- Cross wall in a driverless pallet truck's body. It stiffens the steel arch welded round it and carries control gear. Points are (x from centre line, z from floor).
- Arch inside: x ±382, ceiling z 649, corners bevelled from (382, 609) to (348, 649), bends of 10 inside radius.
- Plate below: top at z 327. Its machined seats lie within x ±215 and must see no weld heat.
- Hydraulic port: (0, 362). It ends 10 behind the wall, and its elbow, 19 across, goes in through the wall. M12 switches: (95, 460), (95, 580). Grommets for 11 holes: (±105, 420).
- Cables pass under the ceiling at x -45 to 45 and -273 to -95.
- M6 screws: (185, 604), (265, 604), (-178, 578).
- M4 screws, 2.6 kg of units: x -365/-265 at z 394/566; x -92/8 at z 539/581; (-250, 404), (-194, 556), (-69, 429), (-15, 511), (26, 434), (50, 526), (62, 492), (84, 548), (52, 596), (86, 632), (±165, 392).
- 300 a year.

The wall has to be welded to the arch and also hold many small screws. One laser-cut plate of S355, 8 thick, does both. It gives an M4 thread two diameters and an M6 thread 1.3, so these screws need no nuts behind it.

The outline follows the arch's inside, and its upper corners are rounded 14 to clear the bends.

Weld heat is the main danger to the plate below. Across the middle 430 the lower edge is therefore cut 4 clear of that plate, and the wall is welded to it only further out.

The ceiling cables get two notches in the top edge, 54 deep, which the arch closes to windows. The hydraulic port's elbow has a hole of 26, which leaves 3.5 all round.

The part in build123d (millimetres):

```python
"""Upper wall."""

from build123d import *

BODY_HALF = 390
BODY_TOP = 657
ARCH_T, ARCH_BEVEL = 8, (38, 45)
FLOOR_Z = 30
FLOOR_T = 12
DECK_Z = 307
DECK_T = 20
WALL_T = 8
WALL_RELIEF = (215, 4)  # the upper wall bridges the deck's middle, so that no weld comes near the machined seats
FLOOR_TOP, DECK_TOP, INNER_HALF, CEILING = FLOOR_Z + FLOOR_T, DECK_Z + DECK_T, BODY_HALF - ARCH_T, BODY_TOP - ARCH_T
LIFT = 120
HEAD_Z = 450
YOKE_T = 20
RAM_PORT_Z = 362
FORK_WAY = (105, 420)
LOOP_X, LOOP_CLIP_Z = 165, 392  # where each fork's cable hangs in a U between heel plate and wall
WAY_D = 11
SHEET_T = 3
ISOLATOR_X = -228
START_X = -116
BATTERY_H = 250
RETAINER_HOLES = (185, 265)
LIFT_SWITCH_X = 95
PANEL_STAY = (-178, 578)
UNITS = {
    "Traction drive": ("wall", (-315, 480), 110, 160, 46, (3, 0, 4)),
    "Steering drive": ("wall", (-222, 480), 66, 140, 38, (2, 1, 4)),
    "Main contactor": ("wall", (-42, 470), 64, 70, 42, (1, 1, 2)),
    "Main fuse": ("wall", (38, 480), 34, 80, 34, (1, 1, 0)),
    "Control fuse": ("wall", (73, 520), 32, 44, 28, (1, 1, 1)),
    "Bus block": ("wall", (-42, 560), 110, 30, 42, (3, 1, 3)),
    "Precharge relay": ("wall", (69, 614), 44, 24, 30, (0, 0, 3)),
    "Navigation computer": ("panel", (-262, 520), 150, 96, 44, (0, 0, 8)),
    "Safety controller": ("panel", (-145, 505), 66, 100, 60, (4, 0, 12)),
    "Radio switch": ("panel", (-140, 392), 60, 76, 28, (0, 0, 8)),
    "Converter": ("deck", (-105, -354), 105, 40, 32, (0, 0, 7)),
    "Fused terminals": ("deck", (-253, -322), 96, 24, 30, (0, 0, 6)),
    "Inertial sensor": ("deck", (85, -358), 34, 26, 16, (0, 0, 1)),
}
SIDES = (-1, 1)
CUT = Mode.SUBTRACT


def rect(x0, x1, y0, y1, r=0, mode=Mode.ADD):
    with Locations(((x0 + x1) / 2, (y0 + y1) / 2)):
        if r:
            RectangleRounded(abs(x1 - x0), abs(y1 - y0), r, mode=mode)
        else:
            Rectangle(abs(x1 - x0), abs(y1 - y0), mode=mode)


def holes(points, d):
    with Locations(*points):
        Circle(d / 2, mode=CUT)


def polygon(corners):
    """A face through corners (u, v); a third number rounds the corner."""
    with BuildSketch(mode=Mode.PRIVATE) as sketch:
        Polygon(*[c[:2] for c in corners], align=None)
        for corner in corners:
            if len(corner) > 2 and corner[2]:
                fillet(sketch.vertices().sort_by_distance(corner[:2])[0], corner[2])
    return sketch.sketch.face()


def mirrored(corners):
    """The corners of a right half, followed by those of the left."""
    return [*corners, *[(-c[0], *c[1:]) for c in reversed(corners)]]


def inset(line, wall):
    """The points of a line, moved to its left by wall."""
    points = [Vector(*p[:2]) for p in line]
    ways = [(b - a).normalized() for a, b in zip(points, points[1:])]
    normals = [Vector(-w.Y, w.X) for w in (ways[0], *ways, ways[-1])]
    return [p + (m + n) * (wall / (1 + m.dot(n))) for p, m, n in zip(points, normals, normals[1:])]


BATTERY_TOP = DECK_TOP + SHEET_T + BATTERY_H
LIFT_SWITCH_Z = [HEAD_Z + YOKE_T / 2 + up for up in (0, LIFT)]


def unit_ears(name):
    """The screw holes of a cased unit, about its own middle."""
    w, h = UNITS[name][2:4]
    return [(x * (w / 2 - 5), y * (h / 2 + 6)) for x in SIDES for y in SIDES if w > 80 or x == y]


def unit_holes(carrier):
    return [(at[0] + x, at[1] + y) for name, (on, at, *_) in UNITS.items() if on == carrier for x, y in unit_ears(name)]


ARCH_LINE = mirrored([(BODY_HALF, FLOOR_TOP), (BODY_HALF, BODY_TOP - ARCH_BEVEL[1]), (BODY_HALF - ARCH_BEVEL[0], BODY_TOP)])

with BuildPart() as wall:
    with BuildSketch(Plane.XZ):
        shoulder = inset(ARCH_LINE, ARCH_T)
        add(polygon(mirrored([(INNER_HALF, DECK_TOP), *[(p.X, p.Y, 14) for p in shoulder[1:3]]])))
        for left, right in ((-45, 45), (ISOLATOR_X - 45, START_X + 21)):  # ways for the post's and the switches' cables
            rect(left, right, CEILING - 54, BODY_TOP + 10, 8, CUT)
        rect(-WALL_RELIEF[0], WALL_RELIEF[0], DECK_Z, DECK_TOP + WALL_RELIEF[1], 3, CUT)
        holes([(0, RAM_PORT_Z)], 26)
        holes([(s * FORK_WAY[0], FORK_WAY[1]) for s in SIDES], WAY_D)
        holes([(LIFT_SWITCH_X, z) for z in LIFT_SWITCH_Z], 12)
        holes([*[(x, BATTERY_TOP + 24) for x in RETAINER_HOLES], PANEL_STAY], 6)
        holes(unit_holes("wall") + [(s * LOOP_X, LOOP_CLIP_Z) for s in SIDES], 4)
    extrude(amount=-WALL_T)

result = wall.part
```
